A 20 mm coupling pin rises 40 mm through a robot's deck to hold a cart. Each pin needs a guide at the deck that also wipes it clean as it goes down. Heights are from the deck's top.

- Deck: 4.76 mm thick, with a 32.5 mm hole and three M4 threads on a 41 mm circle.
- The pin stands on a crossbar. Raised, the crossbar's top is at −5.8 mm, only 1 mm under the deck.
- The pin's top 14 mm are a cone. With the pin down, the cone stands from −1.8 to 12.2 mm.
- The cart pulls the raised pin sideways with up to 480 N at 27 mm.
- The cart's underside passes at 25.8 mm while the pins are down. On both sides of the guide a channel wall passes with it, down to 9.9 mm; the two walls are 74 mm apart.
- Wiper ring to be housed: 20 × 26 × 4 mm, replaceable from above.
- Water and dust lie on the deck. 40 guides a year.

The guide stands mostly above the deck, because the crossbar comes within 1 mm of its underside. Only a 4 mm spigot enters the 4.76 mm plate. The top ends at 13 mm, well below the cart's underside, and the 50 mm flange leaves 12 mm to the channel wall on each side.

The bore is 20.3 mm wide and 11.5 mm long. If the pin's foot held it only sideways and not against tilting, the guide would take about 2.1 kN (480 N × 33 / 7.5), or 9 N/mm² on the bore. Acetal bears that, slides dry and ignores water.

Above the bore, a 26 mm groove holds the wiper behind a 24 mm lip. The ring snaps in and can be picked out from above with the guide in place. It wipes only the pin's full width. With the pin down, just the cone stands in the ring, with at least 5 mm open all round: the 13 mm rim keeps lying water out of the bore, but not what falls straight in. So the deck may be wiped with the pins down, but not hosed. A 50 mm flange, 5 mm thick, takes the three screws. Bore, wiper seat and flange are turned in one chucking, and the screw holes are drilled in a jig.

CAD program (FreeCAD, mm):

```python
"""Pin guide."""

import math
import FreeCAD as App
import Part
from FreeCAD import Vector


def ring(d, count, start=0, x=0, y=0):
    turns = [math.radians(start + 360 * k / count) for k in range(count)]
    return [(x + d / 2 * math.cos(a), y + d / 2 * math.sin(a)) for a in turns]


CLEAR = {2.5: 2.9, 3: 3.4, 4: 4.5, 5: 5.5, 6: 6.6, 8: 9}
PIN_D = 20
GUIDE_D, GUIDE_FLANGE, GUIDE_H, GUIDE_SCREWS = 32, 50, 13, ring(41, 3, 90)


def turned(*points):
    """Revolves the profile of (diameter, z) points about z."""
    profile = [Vector(d / 2, 0, z) for d, z in points]
    face = Part.Face(Part.makePolygon(profile + profile[:1]))
    return face.revolve(Vector(0, 0, 0), Vector(0, 0, 1), 360)


PIN_GUIDE = [(GUIDE_D - 1, -4), (GUIDE_D, -3.5), (GUIDE_D, 0), (GUIDE_FLANGE, 0), (GUIDE_FLANGE, 5), (GUIDE_D, 5), (GUIDE_D, GUIDE_H - 1), (GUIDE_D - 2, GUIDE_H)]
WIPER_D, WIPER_Z, WIPER_H, WIPER_LIP, GUIDE_BORE = 26, 7.5, 4, 24, PIN_D + 0.3  # the wiper snaps in behind a lip
WIPER_SEAT = [(WIPER_LIP, GUIDE_H), (WIPER_LIP, WIPER_Z + WIPER_H), (WIPER_D, WIPER_Z + WIPER_H), (WIPER_D, WIPER_Z)]

guide = turned((GUIDE_BORE, -4), *PIN_GUIDE, *WIPER_SEAT, (GUIDE_BORE, WIPER_Z))
guide = guide.cut([Part.makeCylinder(CLEAR[4] / 2, 5, Vector(x, y, 0)) for x, y in GUIDE_SCREWS])

result = guide
Part.show(result)
```
